Needed: 200 a year, one for each painting robot.

- Job: close the bolt room at the elbow end of the upper arm.
- Seat: a flat machined ring centred on the elbow axis, 109 mm inside and about 142 mm outside.
- Threads in the ring: three M4, 9 mm deep, equally spaced on a 123 mm circle.
- Beneath: reducer bolt heads, ending 24 mm below the seat.
- In front: a cable conduit loops round the cap as the elbow moves. Nothing may stand more than 10 mm off the seat.
- Load: none beyond a knock.
- Surroundings: indoors, under a fabric sleeve. The cap is removed for service.

The bolts lie well below the seat and a conduit moves close in front, so a flat disc is enough. It is laser-cut from 3 mm 5052 sheet, with its three 4.5 mm holes in the same cut. No special tool or further shaping is needed.

At 3 mm the disc is stiff enough to lie flat between screws about 107 mm apart. With low button heads on top it stays well inside the 10 mm allowed.

The diameter is 136 mm. That leaves 6.5 mm from the screw circle to the edge, and keeps the rim about 3 mm inside the ring, so that nothing overhangs for the sleeve to hook under. The rim still stands 3 mm proud of the seat, where the sleeve can rub on it, so its edges are deburred after cutting. The disc overlaps the 109 mm opening by 13.5 mm all round.

The part in CadQuery (millimetres):

```python
"""Elbow cap."""

import cadquery as cq

CLEAR = {3: 3.4, 4: 4.5, 5: 5.5, 6: 6.6, 8: 9, 10: 11, 12: 13.5, 16: 18}

ELBOW_CAP_D = 136
CAP_T = 3

result = (
    cq.Workplane("XY")
    .circle(ELBOW_CAP_D / 2)
    .polarArray(123 / 2, 0, 360, 3)
    .circle(CLEAR[4] / 2)
    .extrude(CAP_T)
)
```
